The servo motor of a welding positioner sticks out of the back of its column, and spatter and dust would settle on it. Give it a cover that one person can take off with one key.

Datum: the centre of the column's rear opening, which is 230 mm wide and 280 mm high, seen from behind. The motor's axis is 45 mm above it. The motor's end, 100 mm across, stands 52 mm out from the column's face. M5 threads are at (±142, +125), (142, −125) and (−142, −110) mm; the last is out of line so that the cover can't go on upside down. The machine's overall length allows up to 150 mm of projection.

The motor is rated at 2 kW and gives off heat, some of it into the hollow column. It runs on 400 V, and the cover is earthed through its bare seat on the column. The cover isn't stepped on. 150 a year.

Spatter and dust fall, so the only openings belong in the underside: 13 slots of 30 × 5 mm, about 19 cm² in all. That gives the air no outlet at the top, so the motor's temperature is to be tested. The odd screw position keeps the slots facing down.

The hood is a folded pan in 2 mm DC01, 240 × 330 mm and 64 mm deep. Inside it is 62 mm deep, which leaves 10 mm to the motor's end, and it covers the column's opening all round.

Only the two sides have flanges, 35 mm wide, because all four screws stand there. Top and bottom walls simply end at the column's face, which saves two bends and the corners where four flanges would meet. The flanges are bent first, then the sides, then top and bottom. Folding alone leaves each corner a notch of 4 × 4 mm at the closed face and a slit of 0.3 mm from there to the column, where the flange's bend widens it to about 4 mm, and at the top spatter and dust would fall in. So all four are welded shut over their full depth, with a copper bar behind the wide spots, and ground flush before the hood is coated. The program draws them closed.

Free edges and slots are broken by 0.4 mm, as hands lift it off. That includes the rims of the top and bottom walls, the slots' inner edges and the flanges' edges toward the column: they are out of reach on the machine, but fingers close round them as soon as the hood is off. The hood is powder-coated, but the flanges' seats are masked and stay bare, as they earth it.

CAD program (build123d, mm):

```python
"""Motor hood. A folded pan with a flange along each side, its corners welded shut and ground; its closed face lies on z = 0 and y points down."""

from build123d import *

CLEAR = {4: 4.5, 5: 5.5, 6: 6.6, 8: 9, 10: 11, 12: 13.5, 16: 17.5}
EDGE_BREAK = 0.4  # ground on the cut edges of pieces that are too large for the tumbler

SHEET_T, SHEET_BEND_R = 2, 2
COVER_W = 310
COVER_SCREWS = [(sx * 142, sy * 125) for sx in (-1, 1) for sy in (-1, 1)]
HOOD_W, HOOD_H, HOOD_D = 240, 330, 64  # clears the motor's end by 10
HOOD_KEY = 15  # one lower screw stands this much higher, so that the hood fits only with its vents down
HOOD_RELIEF = 1  # the walls widen to meet at the corners this far past their bends
HOOD_VENT_L, HOOD_VENT_W, HOOD_VENT_PITCH, HOOD_VENTS = 30, 5, 15, 13  # in the underside
UP, DOWN = (Align.CENTER, Align.CENTER, Align.MIN), (Align.CENTER, Align.CENTER, Align.MAX)
FLIP = Rot(0, 180, 0)


def row(count, pitch):
    return [(k - (count - 1) / 2) * pitch for k in range(count)]


HOOD_SCREWS = [(x, y + HOOD_KEY * (k == 0)) for k, (x, y) in enumerate(COVER_SCREWS)]


def faces_at(points, z, from_below=False):
    """Places on a face at height z, for holes that enter it."""
    return Locations(*[Pos(x, y, z) * (FLIP if from_below else Pos()) for x, y in points])


def bore(d, depth):
    Cylinder(d / 2, depth, align=DOWN, mode=Mode.SUBTRACT)


def channel_section(plane, width, leg, t, r):
    """A folded U: its web's outer face at the plane's x axis, its legs toward the plane's +y."""
    with BuildSketch(plane) as section:
        with Locations((0, leg)):
            RectangleRounded(width, 2 * leg, r + t)
            RectangleRounded(width - 2 * t, 2 * (leg - t), r, mode=Mode.SUBTRACT)
            Rectangle(width, leg, align=(Align.CENTER, Align.MIN), mode=Mode.SUBTRACT)
    return section.sketch


t, r, fold = SHEET_T, SHEET_BEND_R, SHEET_T + SHEET_BEND_R
half = HOOD_W / 2
bevel = EDGE_BREAK * 2**0.5  # side of a square bar that breaks an edge when it is cut away along it, turned by 45 degrees
with BuildPart() as welds:  # they fill the notches at the closed face, flush with the bends
    Box(HOOD_W, HOOD_H, fold + HOOD_RELIEF, align=UP)
    fillet(welds.faces().sort_by(Axis.Z)[0].edges(), fold)
    Box(HOOD_W - 2 * fold, HOOD_H, HOOD_D, mode=Mode.SUBTRACT)
    Box(HOOD_W, HOOD_H - 2 * fold, HOOD_D, mode=Mode.SUBTRACT)
    with GridLocations(HOOD_W, HOOD_H, 2, 2):
        Box(bevel, bevel, HOOD_D, rotation=(0, 0, 45), mode=Mode.SUBTRACT)
with BuildPart() as hood:
    with BuildSketch(Plane.XZ) as hat:
        add(channel_section(Plane.XY, HOOD_W, HOOD_D, t, r))
        for s in (-1, 1):
            with Locations((s * (half + COVER_W / 2) / 2, HOOD_D - t / 2)):
                Rectangle(COVER_W / 2 - half, t)
        fillet([v for v in hat.vertices() if abs(abs(v.X) - half + t) < 1e-6 and abs(v.Y - HOOD_D) < 1e-6], fold)
        fillet([v for v in hat.vertices() if abs(abs(v.X) - half) < 1e-6 and abs(v.Y - HOOD_D + t) < 1e-6], r)
    extrude(amount=HOOD_H / 2, both=True)
    with Locations(*[(0, s * (HOOD_H / 2 - fold / 2), 0) for s in (-1, 1)]):
        Box(HOOD_W, fold, fold + HOOD_RELIEF, align=UP, mode=Mode.SUBTRACT)
    extrude(channel_section(Plane.YZ, HOOD_H, HOOD_D, t, r), half - fold, both=True)
    # Top and bottom walls run into the sides; at the column they also close the gap behind the flanges' bends
    for width, z in ((HOOD_W - t / 2, fold + HOOD_RELIEF), (HOOD_W + 2 * fold, HOOD_D - t / 2)):
        with Locations(*[(0, s * (HOOD_H - t) / 2, z) for s in (-1, 1)]):
            Box(width, t, HOOD_D - z, align=UP)
    flanges = hood.faces().filter_by(Axis.Z).group_by(Axis.Z)[-2]
    free_edges = [e for e in flanges.edges() if abs(e.center().X) > half + fold]
    column_edges = hood.faces().sort_by(Axis.Z)[-1].outer_wire().edges()
    chamfer(free_edges + column_edges, EDGE_BREAK)  # runs on down the welded corners
    with Locations(*[Location((0, s * (HOOD_H / 2 - t), HOOD_D), (45, 0, 0)) for s in (-1, 1)]):
        Box(HOOD_W - 2 * t, bevel, bevel, mode=Mode.SUBTRACT)  # inner rims of the top and bottom walls
    with faces_at([(x, -y) for x, y in HOOD_SCREWS], HOOD_D):
        bore(CLEAR[5], t)
    with BuildSketch(Plane.XZ.offset(-HOOD_H / 2)):
        with Locations(*[(x, HOOD_D / 2) for x in row(HOOD_VENTS, HOOD_VENT_PITCH)]):
            SlotOverall(HOOD_VENT_L, HOOD_VENT_W, rotation=90)
    extrude(amount=t, mode=Mode.SUBTRACT)
    chamfer([e for f in hood.faces().filter_by(Axis.Y) for e in f.inner_wires().edges()], EDGE_BREAK)  # the slots, inside and out
    add(welds.part)

result = hood.part
```
